- End contact of a row of AA cells in a toy. One copy touches a cell's plus; the other carries a soldered coil spring for a cell's minus. Both pass the current to a soldered wire.
- Datum: the bay's floor, at the middle of the contact's slot.
- Slot against the end wall: 11.2 wide and 0.6 thick, open at the top, 14.8 high. Lips 1 thick cover its two sides and leave 9.2 free between them.
- The cell's axis is 7.3 above the floor. Its plus nub stands out by at least 1.0. A reversed cell's flat end rests on the lips and must not make contact.
- Spring: 4.0 inside, pressing with about 4 N.
- The floor is 1.3 thick and has an opening 3.4 x 1.2 at the slot for the wire's connection behind it.
- 0.5 A at the peaks, 4.5 V, indoors.
- 400,000 a year.

One shape serves both ends, so one stamping tool makes all 400,000. Brass C260 conducts, forms and solders well; nickel plating keeps the touching face clean.

The plate is 11 wide, 14 high and 0.4 thick, which slides into the 0.6 slot. A dimple stands 7.3 up, on the cell's axis. It is 0.7 high, so with the plate against the wall its tip is 1.1 out, which is 0.5 behind the front of the lips. A nub of 1.0 reaches it, and the flat end of a reversed cell does not.

At the minus end the same dimple centres the spring: it is 3.4 across at its base, inside a 4.0 coil.

A tag 3 wide runs 4.6 down through the floor and leaves 3.3 behind it. A 1.2 hole there takes the wire for soldering. The tag is stamped straight, so the stamping needs no bend. But the plate is loose in a slot that is open at the top, and with a straight tag only the solder and a slack wire would keep it from sliding out when the cells are shaken out. The tag is therefore twisted by 30° in the first 1.1 behind the floor, once it is in and before the wire is soldered: it then measures 1.8 across the opening's 1.2 and can't come back through. Both copies are twisted anticlockwise, as seen from the tag's tip. That leaves 0.4 between the lower one's tag and the toy's side wall, which it would touch if it were twisted the other way. The program shows the contact as fitted.

The part in build123d (millimetres):

```python
"""Terminal contact."""

import math
from build123d import *

CELL_PITCH = 14.6
CONTACT_T = 0.4
CONTACT_W = 11
CONTACT_H = 14
DIMPLE_D, DIMPLE_H = 2, 0.7  # 0.5 behind the lips: the shortest plus nub (1.0) reaches it, and a reversed cell doesn't
TAG_W, TAG_L, TAG_HOLE_D = 3, 4.6, 1.2
CASE_WALL = 1.3  # the bay's floor
TWIST, TWIST_L = 30, 1.1  # of the tag, in place: 1.8 across the opening's 1.2; it ends short of the hole
ADD = Mode.ADD
CUT = Mode.SUBTRACT
UP = (Align.CENTER, Align.CENTER, Align.MIN)


def oblong(x0, x1, z0, z1, radius=0):
    x0, x1 = sorted((x0, x1))
    return [(x0, z0, radius), (x1, z0, radius), (x1, z1, radius), (x0, z1, radius)]


def sketch(outline, plane=Plane.XY):
    """The face inside an outline, with its corners rounded; a radius shrinks where its edge is too short for it."""
    count, points = len(outline), [Vector(corner[:2]) for corner in outline]
    ways = [[(points[(k + step) % count] - here).normalized() for step in (-1, 1)] for k, here in enumerate(points)]
    halves = [math.radians(a.get_angle(b)) / 2 for a, b in ways]
    runs = [corner[2] / math.tan(half) for corner, half in zip(outline, halves)]
    room = [0.99 * (points[k] - points[k - 1]).length / max(runs[k] + runs[k - 1], 1e-9) for k in range(count)]
    runs = [run * min(1, room[k], room[(k + 1) % count]) for k, run in enumerate(runs)]
    ends = [(here + a * run, here + b * run) for here, (a, b), run in zip(points, ways, runs)]
    edges = []
    for k, (here, (a, b), half, run) in enumerate(zip(points, ways, halves, runs)):
        edges.append(Edge.make_line(ends[k - 1][1], ends[k][0]))
        if run:
            edges.append(Edge.make_three_point_arc(ends[k][0], here + (a + b).normalized() * run * (1 - math.sin(half)) / math.cos(half), ends[k][1]))
    return plane * Face(Wire(edges))


def contact_outline(span):
    """A plate's flat: x along the bay's end wall, y up from its floor."""
    return oblong(-(span + CONTACT_W) / 2, (span + CONTACT_W) / 2, 0, CONTACT_H, 1)


def tagged(span, x, length):
    """That flat, with a tag at x that passes through the floor."""
    plate = contact_outline(span)
    return [plate[0], (x - TAG_W / 2, 0, 0.3), (x - TAG_W / 2, -length, 0.6), (x + TAG_W / 2, -length, 0.6), (x + TAG_W / 2, 0, 0.3), *plate[1:]]


TERMINAL_FLAT, TERMINAL_DIMPLES = tagged(0, 0, TAG_L), [(0, CELL_PITCH / 2)]


def contact_plate(flat, dimples):
    """A dimple meets a cell's plus, or centres the spring at its minus."""
    with BuildPart() as plate:
        extrude(sketch(flat), CONTACT_T)
        for z, mode in ((CONTACT_T, ADD), (0, CUT)):
            with Locations(*((*at, z) for at in dimples)):
                Cone(DIMPLE_D / 2 + DIMPLE_H, DIMPLE_D / 2, DIMPLE_H, align=UP, mode=mode)
    return plate.part


def tag_plane(done):
    """Across the tag, where that share of its twist is done; anticlockwise as seen from the tip."""
    angle = math.radians(TWIST * done)
    return Plane((0, -CASE_WALL - TWIST_L * done, CONTACT_T / 2), x_dir=(math.cos(angle), 0, math.sin(angle)), z_dir=(0, -1, 0))


with BuildPart() as flat:  # as stamped
    add(contact_plate(TERMINAL_FLAT, TERMINAL_DIMPLES))
    with Locations((0, TAG_W / 2 - TAG_L)):
        Hole(TAG_HOLE_D / 2)

with BuildPart() as tip:
    add(flat.part)
    split(bisect_by=tag_plane(1), keep=Keep.TOP)

with BuildPart() as plate:  # as fitted, with its tag twisted behind the floor
    add(flat.part)
    split(bisect_by=tag_plane(0), keep=Keep.BOTTOM)
    loft([sketch(oblong(-TAG_W / 2, TAG_W / 2, -CONTACT_T / 2, CONTACT_T / 2), tag_plane(k / 6)) for k in range(7)], ruled=True)
    add(tip.part.rotate(Axis((0, 0, CONTACT_T / 2), (0, -1, 0)), TWIST))

result = plate.part
```
